Stiffener for the pull plate of a hydraulic clamp. Two work side by side on each plate.

- A cylinder pulls a lug with 60 kN. The lug hauls a flat plate, 12 mm thick, that carries six clamp jaws. The plate's middle lies up to 81 mm above the cylinder's axis, so the pull tries to tip it.
- Datum: the lug's inner face (x = 0) and the cylinder's axis (z = 0).
- The lug reaches from z = −40 to z = 87.
- The first jaw rests on top of the fixed beam and keeps the plate from sinking at x = 60. The fixed beam's underside, at z = 88, can take an upward push anywhere along x.
- The 40 mm piston rod passes between the two stiffeners.
- The plate has a slot for each stiffener, 16.4 mm wide, open at the lug and reaching to x = 600.5. The two slots are 74 mm apart.
- Room: 610 mm ahead of the lug with the clamp shut.
- The whole group slides 350 mm.
- 400 a year.

The pull makes a moment of 60 kN × 81 mm = 4.9 kN m. The first jaw and the beam's underside can hold it as a couple, and the longer the arm, the smaller the forces. I make the rib 600 mm long: over 540 mm the couple is 9 kN, or 4.5 kN a rib.

Its top edge is straight and runs 1 mm under the beam, so it slides freely until loaded. The rib is as deep as the lug at the root, 127 mm, and tapers to 35 mm at the tip, since the moment falls toward the tip. The highest stress lies about 213 mm from the tip, where it is 70 mm deep: 4,500 × 213 × 6 / (16 × 70²) = 73 MPa.

S355 plate, 16 mm thick, laser-cut, suits a flat profile with no holes. It is welded to lug and plate.

The model, in build123d:

```python
"""Draw rib. The cylinder pulls below the plate; two of these take that moment to the first jaw and the beam's underside.

Here z is measured from the floor: the cylinder's axis lies at z = 300. x = 0 is the lug's inner face.
"""

from build123d import *

BED_Z = 400
CLAMP_TOP_T = 12
CLAMP_UNDER = BED_Z - CLAMP_TOP_T
DRAW_PLAY = 1
LUG_ZS = (260, CLAMP_UNDER - DRAW_PLAY)
DRAW_RIB_LEN = 600
DRAW_RIB_T = 16


def outline(plane, corners):
    """A polygon; a corner with a third number is rounded to that radius."""
    turn = sum(a[0] * b[1] - a[1] * b[0] for a, b in zip(corners, corners[1:] + corners[:1]))
    with BuildSketch(plane) as sketch:
        Polygon(*[c[:2] for c in corners[::1 if turn > 0 else -1]], align=None)
        for u, v, radius in (c for c in corners if len(c) == 3):
            fillet(sketch.vertices().sort_by_distance((u, v, 0))[0], radius)
    return sketch.sketch


low, top = LUG_ZS
with BuildPart() as part:
    extrude(outline(Plane.XZ, [(0, low), (40, low), (DRAW_RIB_LEN, top - 35), (DRAW_RIB_LEN, top), (0, top)]), amount=DRAW_RIB_T / 2, both=True)

result = part.part
```
